Handle knob for the crank of a traditional-looking household coffee mill.

It spins on a fixed upright steel pin, 6.5 mm in diameter. Heights start from the flat crank eye, 12 mm across, on which the knob stands. The pin's domed head, 8.5 mm across, has its underside at 41.7 mm and keeps the knob on.

The palm or fingers push it round with about 17 N in normal grinding, and 42 N when a bean jams. It must turn freely in dry and damp kitchens without oil, and feel comfortable for several minutes. Nothing else stands near it. Annual quantity 50,000.

A warm, smooth grip in a traditional style suggests wood. Beech is dense enough to run on a steel pin, and turns cleanly with the grain along the axis. It is stained and varnished.

The bore is 7 mm, 0.5 mm over the pin, so that swelling in a damp kitchen does not seize it. The height is 41 mm, which leaves 0.7 mm of end play under the pin's head. The head overlaps the bore by 0.75 mm all round.

The shape is a mushroom. The 36.4 mm cap fills the palm and sits high, with large radii and no edges. Below it a 12.6 mm neck gives the fingers room, and still leaves 2.8 mm of wood round the bore. The foot swells again to 21.4 mm, then draws in to 14 mm where it rubs on the eye. One profile from end to end means it can be copy-turned from bar and drilled in line.

CAD program (CadQuery, mm):

```python
"""Knob."""

import cadquery as cq

KNOB_H = 41
KNOB_BORE = 7
KNOB_CORNERS = [(7, 0), (10.7, 2), (10.7, 7), (6.3, 12), (6.3, 19), (7.3, 24), (18.2, 26.3), (18.2, 36.8), (9, 40.6), (4, KNOB_H)]
KNOB_RADII = [4, 5, 7, 20, 2.5, 6, 8, 28]


def knob_outline():
    """From the foot to the top."""
    outline = cq.Sketch().polygon(
        [*KNOB_CORNERS, (KNOB_BORE / 2, KNOB_H), (KNOB_BORE / 2, 0), KNOB_CORNERS[0]]
    )
    for (x, y), radius in zip(KNOB_CORNERS[1:-1], KNOB_RADII):
        corner = cq.selectors.NearestToPointSelector((x, y, 0))
        outline = outline.reset().vertices(corner).fillet(radius)
    return outline.reset()


knob = (
    cq.Workplane("XZ")
    .placeSketch(knob_outline())
    .revolve(360, (0, 0, 0), (0, 1, 0))
)

result = knob
```
